A dust bag hangs in its tower by a card collar, 54 wide and 68 high, which the user slides down between two rails. Air enters the bag through a 32 mm hole in the middle of the collar, opposite an equal hole in a flat moulded wall. Something must seal the joint round the hole, or fine dust will bypass the bag.

With the collar home, card and wall are 2.8 to 3.1 mm apart at the hole's height, as the card has some play in the rails; 30 mm further up, where the collar enters, the gap is up to 3.8. The seal travels with the bag and is thrown away with it. The pressure across it can reach 14 kPa when the bag is full. First equipment takes 100,000 a year, and spare bags come on top.

Since it is thrown away with every bag, it has to be cheap: a flat ring cut from foam sheet with a steel-rule die, stuck to the card by an adhesive back.

The inside is 32 mm, the same as both holes, so no edge stands in the stream to catch hair. The outside is 46, which leaves 4 mm of card at each side for the rails. That makes a band 7 mm wide, enough to stay sealed if the collar sits a millimetre off centre.

Thickness is the real choice. At 5 mm the foam is squeezed by 24% as it enters, and to between 3.1 and 2.8 at the hole's mid-height when home, 38 to 44%. The slight wedge means most of the rubbing happens at lower pressure, so the ring is less likely to peel or roll on the way down. But the wedge also rules out a thinner ring: the foam pushes the card onto the rails, and at the ring's top edge, 23 mm above the hole's middle, the gap is then about 3.6. Foam of 4 mm, though squeezed 22 to 30% at mid-height, would be squeezed there by only 0.4 mm or 10%, where a dust seal wants 20% or more, and foam sheet itself varies by some tenths. So the ring is cut from soft 5 mm sheet, which is squeezed 28% at the top edge and 46% at the bottom one.

Two things are asked of the wall's designer. The wall's upper edge needs a 1.5 mm chamfer to lead the ring in, which opens the gap there from 3.8 to 5.3. And as the ring swells some 2 mm into the wall's hole on its way down, the hole's lower edge needs a 1 mm radius on the card's side; that leaves 6 mm of the band to seal there. Whether the ring stays put on dusty rails, and passes the hole's edge without rolling, needs a test with real bags.

The part in build123d (millimetres):

```python
"""Bag seal."""

from build123d import *

DRAFT = 0.6
BAG_MOUTH_D = 32
BAG_SEAL_D = 46
BAG_SEAL_T = 5  # soft sheet, squeezed to 3.6 at the ring's top edge and 2.7 at its bottom one


def disc(d, *centres):
    with BuildSketch() as sketch:
        with Locations(*centres or [(0, 0)]):
            Circle(d / 2)
    return sketch.sketch


def prism(sketch, start, end, draft=DRAFT, along="z"):
    """The sketch extruded from start to end, narrowing by the draft. It is drawn in (x, y), (y, z) or (x, z)."""
    plane, sign = {"z": (Plane.XY, 1), "x": (Plane.YZ, 1), "y": (Plane.XZ, -1)}[along]
    solid = extrude(sketch, abs(end - start), taper=draft, mode=Mode.PRIVATE)
    if (end - start) * sign < 0:
        solid = solid.mirror(Plane.XY)
    return solid.moved(plane.location * Pos(0, 0, start * sign))


def pad(*args, **words):
    add(prism(*args, **words))


with BuildPart() as seal:
    pad(disc(BAG_SEAL_D) - disc(BAG_MOUTH_D), 0, BAG_SEAL_T, 0)

result = seal.part
```
